Needed: the plate that closes the first chamber of a rotary vane pump, carries the rotor's drive end and seats on the housing. Positions are (x, y) in mm from the shaft, y up and x to the right, seen from the stator.

- Steel journal 21.96 mm, 615 N, 1,440 rpm. The rotor's end runs against the plate.
- A journal groove, 3 to 5 mm from the stator, must vent into the stator at (0, 49).
- Iron stator: M6 tie screws (±48, −40), heads on the housing side; 5 mm dowels (±42.5, −46.5); oil arrives at (0, −62), 1.8 bar.
- Housing, flat: M6 studs (±47, 55) and (±37, −52); 6 mm dowels (±44, 0), 8 mm proud; 20 mm inlet (37, 36); ballast air (−40, 38). The shaft seal there needs oil.
- Recess: x ±59, y −75 to 66.
- High vacuum: no paint or zinc.
- 3,000 yearly.

Bearing, chamber wall and oil manifold all fall into one plate. Grey iron suits all three: the steel journal can run directly in it, and it grows nearly as the rotor does. Sand casting gives the outline, then both faces are ground and the bore honed.

The plate is 22 mm thick. An oil room takes 1.5 mm and the journal's groove 2 mm, which leaves 18.5 mm of bearing: 615 / (22 × 18.5) = 1.5 N/mm², light for an oiled plain bearing.

Oil rises through a cross drilling to the 28 mm oil room beside the shaft seal, then runs along the bearing to the groove. A second drilling from the top vents the groove. Screw plugs shut both.

O-ring grooves surround shaft, inlet and ballast air on the housing side. Counterbores 6.5 mm deep sink the 6 mm screw heads, so that the plate seats flat. The housing's dowels enter 6.03 mm holes, which let the plate slide on. The 5 mm holes are reamed together with the stator, and so keep the rotor's set position.

The model, in build123d:

```python
"""Drive plate. z runs along the shaft, from the housing face at 0 to the stator face."""

from collections import namedtuple
from itertools import pairwise
from math import acos, atan2, cos, hypot, radians, sin, tan
from build123d import *

PORT_X = 40
G34 = 26.44
G34_PITCH = 1.814
G34_DRILL = 24.5
SEAT_DEPTH = 1.9
PORT_BORE = 20
OFFSET = 7.5
DRIVE_T = 22
STACK_HALF, DECK, KEEL = 56, 62, -73
STUDS = [(-47, 55), (47, 55), (-37, -52), (37, -52)]
TIES = [(-48, -40), (48, -40)]
TIE_SINK = 6.5
DOWELS = [(-44, 0), (44, 0)]
DOWEL_FREE = 6.03
DOWEL_IN = 8
PIN_D = 5
END_PINS = [(-42.5, -46.5), (42.5, -46.5)]
INLET_WAY, BALLAST_WAY, OIL_WAY, VENT_WAY = (37, 36), (-PORT_X, 38), (0, -62), (0, 49)
TRANSFER = [(-19, VENT_WAY[1]), (27, VENT_WAY[1])]
JOINT = [(0, -OFFSET, 51), (*INLET_WAY, 13), (*TRANSFER[1], 9.5), (*TRANSFER[0], 9.5), (*BALLAST_WAY, 6.5), (0, -OFFSET, 51), (*OIL_WAY, 6)]
BEARING_D = 22
NECK_D = 20
SEAL_ROOM = 28
SEAL_FEED = -14.5
VENT_IN = 5.5
GROOVE_W = 3.4
SHAFT_RING = 46
INLET_RING = 24
SMALL_RING = 12
PITCH = {4: 0.7, 5: 0.8, 6: 1, 8: 1.25, 12: 1.75, G34: G34_PITCH}
TAP_DRILL = {4: 3.3, 5: 4.2, 6: 5, 8: 6.8, 12: 10.2, G34: G34_DRILL}
DRILL_POINT = 0.182  # of the diameter, at 140 degrees
LEAD = tan(radians(30))  # slope of lead-ins and centre holes
WAY = {"+X": (1, 0, 0), "-X": (-1, 0, 0), "+Y": (0, 1, 0), "-Y": (0, -1, 0), "+Z": (0, 0, 1), "-Z": (0, 0, -1)}
UP, DOWN = (Align.CENTER, Align.CENTER, Align.MIN), (Align.CENTER, Align.CENTER, Align.MAX)
Cut = namedtuple("Cut", "kind way at d depth")


def on(z, *points):
    return [(x, y, z) for x, y in points]


def stack_cuts(length):
    return {"stud and tie holes": Cut("drill", "-Z", on(0, *STUDS, *TIES), 6.6, length)}


def plugged(name, way, mouth, depth):
    """A cross drilling that a set screw shuts."""
    return {name: Cut("drill", way, [mouth], TAP_DRILL[6], depth), f"{name} plug": Cut("thread", way, [mouth], 6, 8)}


def feed_cuts(z, up_to):
    return plugged("oil feed", "-Y", (0, KEEL, z), up_to - KEEL)


def vent_cuts(z):
    return plugged("degassing vent", "+Y", (0, DECK, z), DECK - NECK_D / 2)


DRIVE_CUTS = stack_cuts(DRIVE_T) | feed_cuts(DRIVE_T / 2, SEAL_FEED) | vent_cuts(DRIVE_T - VENT_IN) | {
    "bearing": Cut("hone", "+Z", on(DRIVE_T, (0, 0)), BEARING_D, DRIVE_T),
    "oil room": Cut("flat", "-Z", on(0, (0, 0)), SEAL_ROOM, 1.5),
    "oil room feed": Cut("drill", "-Z", on(0, (0, SEAL_FEED)), 3, DRIVE_T / 2),
    "tie counterbores": Cut("flat", "-Z", on(0, *TIES), 10.5, TIE_SINK),
    "housing dowels": Cut("ream", "-Z", on(0, *DOWELS), DOWEL_FREE, DOWEL_IN + 1),
    "dowel holes": Cut("pin", "-Z", on(0, *END_PINS), PIN_D, DRIVE_T),
    "inlet passage": Cut("drill", "+Z", on(DRIVE_T, INLET_WAY), PORT_BORE, DRIVE_T),
    "ballast passage": Cut("drill", "+Z", on(DRIVE_T, BALLAST_WAY), 4, DRIVE_T),
    "oil gallery": Cut("drill", "+Z", on(DRIVE_T, OIL_WAY), 4, DRIVE_T / 2),
    "vent gallery": Cut("drill", "+Z", on(DRIVE_T, VENT_WAY), 4, VENT_IN),
    "shaft ring groove": Cut("ring", "-Z", on(0, (0, 0)), SHAFT_RING, SEAT_DEPTH),
    "inlet ring groove": Cut("ring", "-Z", on(0, INLET_WAY), INLET_RING, SEAT_DEPTH),
    "ballast ring groove": Cut("ring", "-Z", on(0, BALLAST_WAY), SMALL_RING, SEAT_DEPTH)}


def taut(circles, grow=0):
    """The face inside a line drawn taut, anticlockwise, round circles (x, y, radius)."""
    runs = []
    for (ax, ay, ar), (bx, by, br) in pairwise([(x, y, r + grow) for x, y, r in (*circles, circles[0])]):
        out = atan2(by - ay, bx - ax) - acos((ar - br) / hypot(bx - ax, by - ay))
        runs.append(((ax + ar * cos(out), ay + ar * sin(out)), (bx + br * cos(out), by + br * sin(out)), br))
    with BuildSketch() as outline:
        with BuildLine():
            for (start, end, r), (following, *_) in pairwise([*runs, runs[0]]):
                Line(start, end)
                RadiusArc(end, following, -r)
        make_face()
    return outline.sketch


def cut_holes(table):
    """Takes the features of a hole table out of the part being built."""
    for kind, way, at, d, depth in table.values():
        if kind == "joint":
            with BuildSketch(Plane(at[0])) as groove:
                add(taut(JOINT, d / 2))
                add(taut(JOINT, -d / 2), mode=Mode.SUBTRACT)
            extrude(groove.sketch, -depth, WAY[way], mode=Mode.SUBTRACT)
            continue
        with Locations(*[Plane(p, z_dir=WAY[way]) for p in at]):
            if kind == "ring":
                add(Pos(0, 0, -depth) * make_tube(d + 2 * GROOVE_W, d, depth), mode=Mode.SUBTRACT)
            elif kind == "lead":
                Cone(d / 2, d / 2 + depth * LEAD, depth, align=DOWN, mode=Mode.SUBTRACT)
            else:
                Cylinder(d / 2, depth, align=DOWN, mode=Mode.SUBTRACT)
            if kind == "tap":
                Cylinder(TAP_DRILL[d] / 2, depth + 3 * PITCH[d], align=DOWN, mode=Mode.SUBTRACT)
            if kind == "ream":
                d, depth = round(d - 0.2, 1), depth + 1
                Cylinder(d / 2, depth, align=DOWN, mode=Mode.SUBTRACT)
            if kind in ("drill", "ream", "pin"):
                with Locations((0, 0, -depth)):
                    Cone(0, d / 2, DRILL_POINT * d, align=DOWN, mode=Mode.SUBTRACT)
        if kind == "channel":
            for a, b in pairwise(map(Vector, at)):
                with Locations(Plane((a + b) / 2, b - a, WAY[way])):
                    Box((b - a).length, d, depth, align=DOWN, mode=Mode.SUBTRACT)


def stack_outline(top=DECK + 3):
    """Square above; below it follows the bore, with a keel for the oil gallery and an ear each side."""
    with BuildSketch() as outline:
        with Locations((0, (top + TIES[0][1]) / 2)):
            Rectangle(2 * STACK_HALF, top - TIES[0][1])
        fillet(outline.vertices().group_by(Axis.Y)[-1], 3)
        add(taut([(0, -OFFSET, STACK_HALF - 0.5), (0, DECK - 10, 5), (0, -OFFSET, STACK_HALF - 0.5), (*OIL_WAY, OIL_WAY[1] - KEEL)]))
        for x, y in TIES:
            SlotCenterPoint((39.5 if x > 0 else -39.5, -48), (x, y), 2 * (STACK_HALF - abs(x)))
        fillet([outline.vertices().sort_by_distance((x, -59, 0))[0] for x in (-23, 23)], 5)
    return outline.sketch


def iron_blank(outline, length, stock=0):
    """A sand casting, parted at half its length and drafted both ways."""
    middle = Plane.XY.offset(length / 2)
    with BuildPart() as blank:
        extrude(middle * outline, length / 2 + stock, taper=1.1)
        mirror(about=middle)
    return blank.part


def make_tube(outer, inner, length):
    with BuildPart() as part:
        Cylinder(outer / 2, length, align=UP)
        Hole(inner / 2)
    return part.part


length = DRIVE_T
table = DRIVE_CUTS

with BuildPart() as part:
    add(iron_blank(stack_outline(), length))
    split(bisect_by=Plane.ZX.offset(DECK), keep=Keep.BOTTOM)
    cut_holes(table)

result = part.part
```
